Behind the fingers of a robot gripper, one part a robot (25 a year) joins the turning wrist spindle to the two flat plates that carry the finger pivots. From the front face of the last wrist bearing's inner ring, which is 21.2 mm across, the spindle is a 15 mm hexagon up to 21.5 mm and an M14 thread from 23 to 28 mm for a nut 4 mm thick; the fixed wrist housing reaches 3.5 mm ahead of that face. The plates lie above and below the fingers, which are 30 mm high with their bushes and must swing freely, and are held by M5 screws 15.5 mm ahead, 22 mm to each side. It takes 5 kg held 200 mm ahead, 8 N m of roll and 1,400 N from the grip, and must clamp the bearing's ring.

The block has to turn with the spindle and press on the bearing's ring without touching the housing. A 20.8 mm boss reaches back to the ring, and the body starts 5.5 mm ahead, 2 mm clear of the housing. The 15.05 mm hexagonal hole runs through boss and body, so it grips all 21.5 mm of the spindle's hexagon. The front face lies at 23.5 mm, beyond the hexagon's end, so the nut clamps the block and not the spindle's own step.

The body is 30.2 mm high, which gives the fingers 0.2 mm of play between the plates, and 64 mm wide for the screws. The payload's 9.1 N m adds 300 N to each plate's 700 N of grip, so each M5 sees about 500 N; its thread is 11 mm deep.

It is milled from 6061 from the wrist's side, then broached and tapped. A solid block is stiff, and quick to make at this number. It is tumbled and painted, with its fits masked.

CAD program (CadQuery, mm):

```python
"""Palm block: x ahead, y up, z to the side; the front face of the bearing's inner ring is at x = 356.5."""

import math

import cadquery as cq

PITCH = {2: 0.4, 2.5: 0.45, 3: 0.5, 4: 0.7, 5: 0.8, 6: 1, 8: 1.25}
CORE = {2: 1.6, 2.5: 2.05, 3: 2.5, 4: 3.3, 5: 4.2, 6: 5, 8: 6.8}
WRIST_BEARING = (17, 30, 7, 21.2)
WRIST_BEARINGS_AT = (333.5, 349.5)
PALM_HEX = 15.05
PALM, PALM_W, PALM_H, PALM_SCREW_Z = (362, 380), 64, 30.2, 22
YOKE_SCREW_X = 372


def tapped(body, face, points, d, depth):
    """A blind thread, with room for the tap's lead under it."""
    return (
        body.copyWorkplane(cq.Workplane(face))
        .pushPoints(points)
        .cboreHole(CORE[d], d, depth, depth + 2 * PITCH[d])
    )


boss = WRIST_BEARINGS_AT[1] + WRIST_BEARING[2]
front = cq.Workplane("YZ", origin=(boss, 0, 0))
palm = (
    cq.Workplane("YZ", origin=(PALM[0], 0, 0))
    .rect(PALM_H, PALM_W)
    .extrude(PALM[1] - PALM[0])
    .union(front.circle(10.4).extrude(PALM[0] - boss))
    .cut(front.polygon(6, PALM_HEX / math.cos(math.pi / 6)).extrude(PALM[1] - boss))
)
for side in (-1, 1):
    face = cq.Plane(origin=(YOKE_SCREW_X, side * PALM_H / 2, 0), xDir=(1, 0, 0), normal=(0, side, 0))
    palm = tapped(palm, face, [(0, -PALM_SCREW_Z), (0, PALM_SCREW_Z)], 5, 11.2)

result = palm
```
